Between the beam and the motor of a linear actuator, this piece holds the screw's bearings and surrounds the coupling; 1,500 are needed a year. In millimetres along the screw axis from the beam's end, motor side positive, bearings 22 across fill −14 to 0, clamped by an M24 × 1 ring that ends at 6.5; a 23.4 stop ring bears at −17 with 2.1 kN in a crash; the screw ends at 22; the coupling, 20 across, spans 14 to 39 with clamp screws at 18 and 35; the motor has a 30 pilot, 2.5 long, a 25 long shaft and two M4 screws on a 46 circle. The beam's mouth is 32.6 wide; 3 mm dowels lie at ±24, 1 below the axis, M3 threads at ±28.5, 4.5 below, and ±27.5, 15 below, and M2.5 dust-strip screws stand 13 above at ±9.5, −2 along.

The screw's end at 22 mm, a 1 mm gap and the 25 mm shaft set the length: 48 mm. I mill it from 6061-T6, because bearing seat and motor pilot must share one axis. From the bearings on, the bores only grow toward the motor: 22 mm seat, M24 thread, 28 mm coupling room, 30 mm pilot. One set-up from that side cuts them all.

A spigot 31.8 mm wide and 20 mm long carries the bearings into the beam with 0.4 mm to spare on each side. A 3 mm web in it stops the bearings on one face and backs the stop ring on the other. A 7 mm flange takes the four M3 screws. All lie below the axis, so in a crash the upper two take most, at most 2,100 × 20 / (2 × 15.5) = 1.4 kN each.

One dowel hole is round and the other a slot, so small errors in their spacing don't bind. A window of 31 × 20 mm in one side reaches both clamp screws.

The model, in build123d:

```python
"""Motor housing.

x runs across the beam, y from the beam's end toward the motor, z up from the beam's mounting face;
the screw's axis lies at z = 23. The beam is called body here, and the end plate closes its other end.
"""

import math
from build123d import *

PITCH = {2: 0.4, 2.5: 0.45, 3: 0.5, 4: 0.7}  # ISO metric coarse
CLEARANCE = {2: 2.2, 2.5: 2.9, 3: 3.4, 4: 4.3}
LEAD_IN = 0.4
AXIS_Z = 23
BODY_L, BODY_W, BODY_H = 468, 65, 36.5
NECK_W, SHOULDER_Z, SHOULDER_R, ROOT_R, LEDGE_R = 50, 24, 2, 2.6, 1
FOOT_W = 63.4
FOOT_Z = 6.5
SEAT_Z = 36
END_BORE = 6
END_BORE_DEPTH = 3.2
DOWEL_D = 3
DOWEL_L = 10
DOWEL_DEPTH = 6
DOWEL_PLAY = 0.02
DOWEL_SLOT, DOWEL_SOCKET = 0.6, DOWEL_L - DOWEL_DEPTH + 0.5  # one dowel centres, the other only clocks, in a slot
CLAMP_X = 9.5
CLAMP_YS = (-3.5, BODY_L - 2)
CLAMP_THREAD = 4.4
NAME_R = 1.1  # round corners of the badge's recess
BOSS_W = 31.8
BOSS_Z = 9
BUMPER_D = 23
BUMPER_SEAT = 3
BUMPER_GROOVE_D, BUMPER_GROOVE_W = 24, 1.5  # the bumper swells into it behind a ring
HOUSING_W, HOUSING_L, HOUSING_EDGE, FLANGE_T, SLOPE_Y = 40, 48, 2, 7, 1.5
VENT_D, VENT_Y = 2.5, 24
BADGE_W, BADGE_L, BADGE_Y, BADGE_DEPTH = 19, 6, 30, 0.3
HOUSING_BOSS_L, WEB_D, ROOM_D, ROOM_Y, PILOT_DEPTH, RETAINER_THREAD_Y = 20, 16, 28, 6.5, 3, 1.5
WINDOW_Y, WINDOW_L, WINDOW_H, WINDOW_R, WINDOW_DEPTH = 24.5, 31, 20, 3, 11
LID_L, LID_H, LID_T, LID_SCREW_Z, LID_THREAD = 34, 34, 1, 13.5, 5
FIXED = (8, 22, 7)  # 708A DB: bore, outside, width; the pair is ground to its preload when its rings are clamped flush
RETAINER_D = 24
RETAINER_LOCK_Y = 4.5
FIXED_Y = BODY_L - 2 * FIXED[2]
PILOT_D = 30
BOLT_CIRCLE = 46
MOTOR_THREAD = 9


def pairs(*points):
    """Each point and its mirror image in x."""
    return [(side * x, v) for x, v in points for side in (1, -1)]


HOUSING_SCREWS = pairs((28.5, 18.5), (27.5, 8))
DOWELS = pairs((24, 22))
BOLT = BOLT_CIRCLE / 2 * math.sqrt(0.5)
MOTOR_SCREWS = [(-BOLT, AXIS_Z + BOLT), (BOLT, AXIS_Z - BOLT)]
LID_SCREWS = [(WINDOW_Y, AXIS_Z - LID_SCREW_Z), (WINDOW_Y, AXIS_Z + LID_SCREW_Z)]  # (y, z)
ON_FLOOR = (Align.CENTER, Align.CENTER, Align.MIN)


def facing_end(y):
    """A section plane at y that looks toward the end plate; its sketches are in (x, z)."""
    return Plane.XZ.offset(-y)


def facing_motor(y):
    """A section plane at y that looks toward the motor; its sketches are in (-x, z)."""
    return Plane((0, y, 0), x_dir=(-1, 0, 0), z_dir=(0, 1, 0))


def symmetric(half):
    """The corners of the +x half, from the bottom up, completed by their mirror image."""
    return half + [(-c[0], *c[1:]) for c in reversed(half)]


def outline(corners):
    """A face from corners (u, v) or (u, v, radius)."""
    with BuildSketch() as face:
        Polygon(*[c[:2] for c in corners], align=None)
        for u, v, radius in (c for c in corners if len(c) == 3):
            fillet(face.vertices().sort_by_distance((u, v, 0))[0], radius)
    return face.sketch


def turned(profile):
    """A solid of revolution about z from (diameter, z) points."""
    with BuildPart() as part:
        with BuildSketch(Plane.XZ):
            Polygon(*[(d / 2, z) for d, z in profile], align=None)
        revolve(axis=Axis.Z)
    return part.part


def point_of(d):
    """The length of a 118 degree drill's point."""
    return d / 2 / math.tan(math.radians(59))


def drilled(d, depth):
    return turned([(0, 0), (0, -depth - point_of(d)), (d, -depth), (d, 0)])


def pilot_depth(size, depth):
    return depth + 1.5 * PITCH[size] + 0.05


def tapped(size, depth):
    """A blind thread with its tapping hole."""
    core, floor = size - PITCH[size], -pilot_depth(size, depth)
    return turned([(0, 0), (0, floor - point_of(core)), (core, floor), (core, -depth), (size, -depth), (size, 0)])


def reamed(d, depth):
    """A blind dowel hole, reamed from 0.2 under the dowel."""
    core, floor = DOWEL_D - 0.2, -depth - 0.5
    return turned([(0, 0), (0, floor - point_of(core)), (core, floor), (core, -depth), (d, -depth), (d, -0.3), (d + 0.6, 0)])


def dowel_sockets():
    """The round hole and the slot with which end plate and housing sit on the body's dowels."""
    with BuildPart() as sockets:
        with Locations(DOWELS):
            add(reamed(DOWEL_D + DOWEL_PLAY, DOWEL_SOCKET))
        with BuildSketch(), Locations(DOWELS[0]):
            SlotCenterToCenter(DOWEL_SLOT, DOWEL_D + DOWEL_PLAY)
        extrude(amount=-DOWEL_SOCKET)
    return sockets.part


def bored(d, depth, lead_in=LEAD_IN):
    """A flat-bottomed seat with a lead-in."""
    return turned([(0, 0), (0, -depth), (d, -depth), (d, -lead_in), (d + 2 * lead_in, 0)])


def bumper_seat():
    with BuildPart() as seat:
        add(bored(BUMPER_D, BUMPER_SEAT))
        with Locations((0, 0, -BUMPER_SEAT)):
            Cylinder(BUMPER_GROOVE_D / 2, BUMPER_GROOVE_W, align=ON_FLOOR)
    return seat.part


def counterbored(size, bore, bore_depth, depth):
    d = CLEARANCE[size]
    return turned([(0, 0), (0, -depth), (d, -depth), (d, -bore_depth), (bore, -bore_depth), (bore, 0)])


def end_section(bottom=0.0, step=0.0):
    """The shouldered outline that body, end plate and housing flange share; the body's foot stands back by step."""
    foot = [(FOOT_W / 2, bottom)] + ([(BODY_W / 2 - step, FOOT_Z)] if step else [])
    return outline(symmetric([*foot, (BODY_W / 2, FOOT_Z), (BODY_W / 2, SHOULDER_Z, SHOULDER_R),
                              (NECK_W / 2, SHOULDER_Z, ROOT_R), (NECK_W / 2, BODY_H, LEDGE_R)]))


def boss_section():
    """The spigot with which end plate and housing enter the body."""
    return outline(symmetric([(BOSS_W / 2, BOSS_Z, 5), (BOSS_W / 2, SEAT_Z)]))


def box_section():
    half = HOUSING_W / 2
    return outline(symmetric([(half - HOUSING_EDGE, AXIS_Z - half), (half, AXIS_Z - half + HOUSING_EDGE),
                              (half, AXIS_Z + half - HOUSING_EDGE), (half - HOUSING_EDGE, AXIS_Z + half)]))


def to_motor(y, x=0.0, z=AXIS_Z):
    """A place whose z axis points along +y and whose y axis points up."""
    return Pos(x, 0, z) * facing_motor(y).location


top, far_side = AXIS_Z + HOUSING_W / 2, Plane.YZ.offset(-HOUSING_W / 2)
with BuildPart() as housing:
    with BuildSketch(facing_motor(0)):
        add(box_section())
    extrude(amount=HOUSING_L)
    with BuildSketch(Plane.YZ):
        Polygon((0, BODY_H), (SLOPE_Y, BODY_H), (SLOPE_Y + top - BODY_H, top), (0, top), align=None)
    extrude(amount=HOUSING_W, both=True, mode=Mode.SUBTRACT)
    with BuildSketch(facing_motor(0)):
        add(end_section(AXIS_Z - HOUSING_W / 2))
    extrude(amount=FLANGE_T)
    with Locations((0, 0, SEAT_Z)):
        Box(BODY_W, 2 * SLOPE_Y, 1, align=ON_FLOOR, mode=Mode.SUBTRACT)
    with BuildSketch(facing_end(0)):
        add(boss_section())
    extrude(amount=HOUSING_BOSS_L)
    # Motor pilot, coupling room, retainer thread and bearing seat, all from the motor's side
    steps = [(PILOT_D + 2 * LEAD_IN, HOUSING_L), (PILOT_D, HOUSING_L - LEAD_IN), (PILOT_D, HOUSING_L - PILOT_DEPTH),
             (ROOM_D, HOUSING_L - PILOT_DEPTH), (ROOM_D, ROOM_Y), (RETAINER_D, ROOM_Y), (RETAINER_D, RETAINER_THREAD_Y),
             (RETAINER_D - 1, RETAINER_THREAD_Y), (RETAINER_D - 1, 0), (FIXED[1] + 2 * LEAD_IN, 0), (FIXED[1], -LEAD_IN),
             (FIXED[1], FIXED_Y - BODY_L), (WEB_D, FIXED_Y - BODY_L), (WEB_D, -HOUSING_BOSS_L),
             (0, -HOUSING_BOSS_L), (0, HOUSING_L)]
    with Locations(facing_motor(0)), Locations((0, AXIS_Z)):
        add(turned(steps[::-1]), mode=Mode.SUBTRACT)
    with Locations(facing_end(-HOUSING_BOSS_L)), Locations((0, AXIS_Z)):
        add(bumper_seat(), mode=Mode.SUBTRACT)
    with Locations((0, RETAINER_LOCK_Y, AXIS_Z - HOUSING_W / 2)):  # for the retainer's set screw
        Cylinder(3 / 2, HOUSING_W / 2, align=ON_FLOOR, mode=Mode.SUBTRACT)
    with Locations([to_motor(HOUSING_L, x, z) for x, z in MOTOR_SCREWS]):
        add(tapped(4, MOTOR_THREAD), mode=Mode.SUBTRACT)
    with Locations(facing_motor(FLANGE_T)):
        with Locations(HOUSING_SCREWS):
            add(counterbored(3, END_BORE, END_BORE_DEPTH, FLANGE_T), mode=Mode.SUBTRACT)
    with Locations(facing_end(0)):
        add(dowel_sockets(), mode=Mode.SUBTRACT)
    with BuildSketch(Plane.XY.offset(top)), Locations((0, BADGE_Y)):
        RectangleRounded(BADGE_W, BADGE_L, NAME_R)
    extrude(amount=-BADGE_DEPTH, mode=Mode.SUBTRACT)
    with Locations([(x, y, SEAT_Z) for x, y in pairs((CLAMP_X, CLAMP_YS[1] - BODY_L))]):
        add(tapped(2.5, CLAMP_THREAD), mode=Mode.SUBTRACT)
    # Window to the coupling, and its lid's recess
    with BuildSketch(far_side):
        with Locations((WINDOW_Y, AXIS_Z)):
            RectangleRounded(WINDOW_L, WINDOW_H, WINDOW_R)
    extrude(amount=WINDOW_DEPTH, mode=Mode.SUBTRACT)
    with BuildSketch(far_side):
        with Locations((WINDOW_Y, AXIS_Z)):
            RectangleRounded(LID_L + 0.4, LID_H + 0.4, WINDOW_R)
    extrude(amount=LID_T, mode=Mode.SUBTRACT)
    with Locations([Pos(LID_T - HOUSING_W / 2, y, z) * Rot(Y=-90) for y, z in LID_SCREWS]):
        add(tapped(2.5, LID_THREAD), mode=Mode.SUBTRACT)
    with Locations(Pos(HOUSING_W / 2, VENT_Y, AXIS_Z) * Rot(Y=90)):
        add(drilled(VENT_D, HOUSING_W / 4), mode=Mode.SUBTRACT)

result = housing.part
```
